- Takes the torque of a motor's rotor hub to three planet gears in a robot joint. Heights from the rear face of the rear bearing, z 0.
- Two ball bearings, 8 mm bore, 5 wide, from z 0 and 6.5, with a spacer between and a 0.5 mm shim at z 11.5. Inner rings sit tight.
- Hub: z 12.0 to 14.4, with an internal spline of 20 teeth, module 0.6, 10.8 to 12 mm across. It comes on from behind.
- An M4 stud enters from behind, threaded from z 1.5 to 6; its head must clamp bearings, spacer, shim and hub together.
- Planets: 40 teeth, module 0.6, 20°, axes 18 mm away, z 14.8 to 18.3.
- Pilot bearing: 3 × 7 × 3, from z 18.6, inner ring 4.3 mm across; it slides on.
- 1.4 N·m peak, 2,016 rpm. 1,000 a year.

An 18 mm centre distance with 40-tooth planets leaves 20 teeth for the sun, the same as the hub's spline. I make sun, spline and shaft in one piece of 16MnCr5: turned, hobbed in one pass, case-hardened clear of the thread, and ground.

The spline is the same teeth turned down to 12.02 mm, a press fit. The full teeth, 13.2 mm across, form the shoulder for the hub. Hub and sun are neighbours, so the torque never passes through the 8 mm bearing part.

The shaft starts at z 0.4, and the spline 0.1 mm inside the hub. The stud's head therefore clamps the stack and not the shaft. A bearing of the normal class may be 0.12 mm narrow, and two take 0.24 mm: on a shaft that started at z 0.2, the head would stop with the stack still 0.04 mm loose. The 0.4 mm leaves 0.16 mm for the scatter of spacer, shim, hub and the shaft itself.

At peak each mesh takes 1.2 × 1.4 / (3 × 0.006) = 93 N, which bends a tooth with 93 / (3.5 × 0.6 × 0.32) = 138 MPa.

A 4.3 mm neck touches only the pilot's inner ring. The journal is 2.99 mm, so that the bearing slides.

The model, in CadQuery:

```python
"""Rotor shaft. Shaft and input sun in one.

The model's z 0 is the shaft's rear end, 0.4 mm in front of the rear bearing's rear face.
The Z_ heights count from the rear end of the whole joint, 20.6 mm behind that face.
"""

import math
import cadquery as cq

NECK_L = 20
COLLAR_L = 7.5
CAP_H = 8.5
EDGE, SEAM, LEAD_IN = 0.3, 0.2, 0.5  # chamfers
GROUND_PRESS = 0.02
BEARING_FIT = 0.005  # k5: shaft over a small bearing's bore
SLIP_FIT = 0.01  # journal under the pilot bearing's bore, so that the bearing slides
THREADS = {2: (0.4, 2.4), 2.5: (0.45, 2.9), 3: (0.5, 3.4), 4: (0.7, 4.5)}  # ISO coarse: pitch, clearance hole
ROTOR_BEARING = (8, 16, 5, 10.6)  # 688 ZZ, clearance MC4
PILOT_BEARING = (3, 7, 3, 4.3)  # 683 ZZ, clearance MC5
WAVE_FITTED = 0.5
MODULE, PRESSURE_ANGLE = 0.6, 20
SUN_TEETH = 20
TOOTH_THIN = 0.025  # off each tooth: 0.05 of backlash between sun and planet
SUN_TIP_D = MODULE * (SUN_TEETH + 2)
SPLINE_D = MODULE * SUN_TEETH  # a sun's teeth, turned down, are its spline
INPUT_FACE = 3.5
END_GAP = 0.3
STAGE_GAP = 0.6  # clear behind the planets
SOCKET_BOARD_T = 1.6
DRIVE_BOARD_T = 1
SPACER_L = 1.5
ENCODER_H = 1.1
ENCODER_GAP = 1
PILOT_L = 1.1
PARTITION_T = 0.3
SEALANT = 0.1
SNAP_T = 1
SHIM_T = 0.5
HUB_L = 2.4
HOLDER_H = 3.5
SHAFT_THREAD = 7
SHAFT_SHORT, SPLINE_SHORT = 0.4, 0.1  # for the stud's head to clamp bearings, spacer, shim and hub; two bearings may be 0.24 narrow
Z_HOUSING = CAP_H
Z_GEAR_HOUSING = Z_HOUSING + NECK_L + COLLAR_L
Z_BUS = Z_HOUSING + 3.2
Z_SOCKET_BOARD = Z_BUS - SOCKET_BOARD_T / 2
Z_DRIVE_BOARD = Z_SOCKET_BOARD + SOCKET_BOARD_T + SPACER_L
Z_LEDGE = Z_DRIVE_BOARD + DRIVE_BOARD_T
Z_HOLDER = Z_LEDGE + ENCODER_H + ENCODER_GAP
Z_REAR_BEARING = Z_HOLDER + HOLDER_H
Z_WAVE = Z_REAR_BEARING + ROTOR_BEARING[2]
Z_SNAP = Z_WAVE + WAVE_FITTED
Z_FRONT_BEARING = Z_SNAP + SNAP_T
Z_SLEEVE = Z_FRONT_BEARING + ROTOR_BEARING[2]
Z_SHAFT = Z_REAR_BEARING + SHAFT_SHORT
Z_HUB = Z_SLEEVE + SHIM_T
Z_PARTITION = Z_GEAR_HOUSING - PILOT_L - SEALANT - PARTITION_T
Z_INPUT_PLANET = Z_PARTITION + PARTITION_T + STAGE_GAP
Z_INPUT_CARRIER = Z_INPUT_PLANET + INPUT_FACE + END_GAP


def polar(radius, degrees):
    a = math.radians(degrees)
    return (radius * math.cos(a), radius * math.sin(a))


def chamfered(corners):
    points = []
    for k, (r, z, *size) in enumerate(corners):
        for other in (corners[k - 1], corners[(k + 1) % len(corners)]) if size else ():
            share = size[0] / math.dist((r, z), other[:2])
            points.append((r + (other[0] - r) * share, z + (other[1] - z) * share))
        points += [] if size else [(r, z)]
    return points


def turned(corners):
    return cq.Workplane("XZ").polyline(chamfered(corners)).close().revolve(360, (0, 0, 0), (0, 1, 0))


SHAFT_SPLINE_Z, SHAFT_SUN_Z = Z_HUB + SPLINE_SHORT - Z_SHAFT, Z_HUB + HUB_L - Z_SHAFT
SHAFT_PILOT_Z = Z_INPUT_CARRIER - Z_SHAFT
SHAFT_L = SHAFT_PILOT_Z + PILOT_BEARING[2]
SHAFT_SECTION = [
    (0, 0), ((ROTOR_BEARING[0] + BEARING_FIT) / 2, 0, LEAD_IN), ((ROTOR_BEARING[0] + BEARING_FIT) / 2, SHAFT_SPLINE_Z),
    ((SPLINE_D + GROUND_PRESS) / 2, SHAFT_SPLINE_Z, EDGE), ((SPLINE_D + GROUND_PRESS) / 2, SHAFT_SUN_Z),
    (SUN_TIP_D / 2, SHAFT_SUN_Z), (SUN_TIP_D / 2, SHAFT_PILOT_Z - END_GAP, EDGE),
    (PILOT_BEARING[3] / 2, SHAFT_PILOT_Z - END_GAP), (PILOT_BEARING[3] / 2, SHAFT_PILOT_Z),
    ((PILOT_BEARING[0] - SLIP_FIT) / 2, SHAFT_PILOT_Z), ((PILOT_BEARING[0] - SLIP_FIT) / 2, SHAFT_L, EDGE), (0, SHAFT_L)]


def flank(teeth, root, tip, thin):
    """(radius, degrees from the tooth's middle) up an involute flank, which is radial under the base circle."""
    pressure = math.radians(PRESSURE_ANGLE)
    base = MODULE * teeth / 2 * math.cos(pressure)
    points = []
    for radius in (root, base, (base + tip) / 2, tip):
        roll = math.acos(min(base / radius, 1))
        half = (math.pi / 2 - thin / MODULE) / teeth + math.tan(pressure) - pressure - math.tan(roll) + roll
        points.append((radius, math.degrees(half)))
    return points


def gear_outline(teeth, root, tip, thin):
    """All teeth of a gear; the first points along x."""
    pitch, side = 360 / teeth, flank(teeth, root, tip, thin)
    outline = cq.Workplane("XY").moveTo(*polar(root, -side[0][1]))
    for middle in (k * pitch for k in range(teeth)):
        rising, falling = ([polar(r, middle + way * half) for r, half in side] for way in (-1, 1))
        outline = (
            outline.lineTo(*rising[1])
            .threePointArc(rising[2], rising[3])
            .threePointArc(polar(tip, middle), falling[3])
            .threePointArc(falling[2], falling[1])
            .lineTo(*falling[0])
            .threePointArc(polar(root, middle + pitch / 2), polar(root, middle + pitch - side[0][1]))
        )
    return outline.close()


def drill_depth(size, thread_depth):
    return thread_depth + 1.5 * THREADS[size][0] + 0.05


def tapped(size, depth):
    """Blind tapped hole with a chamfered mouth, up from z 0, for subtracting."""
    core, bottom = (size - THREADS[size][0]) / 2, drill_depth(size, depth)
    return turned([
        (0, 0), (size / 2 + SEAM, 0), (size / 2, SEAM), (size / 2, depth),
        (core, depth), (core, bottom), (0, bottom + 0.36 * core)])


sun = gear_outline(SUN_TEETH, MODULE * (SUN_TEETH / 2 - 1.25), SUN_TIP_D / 2 + 0.05, TOOTH_THIN).extrude(SHAFT_L)

result = turned(SHAFT_SECTION).intersect(sun, clean=True).cut(tapped(4, SHAFT_THREAD))
```
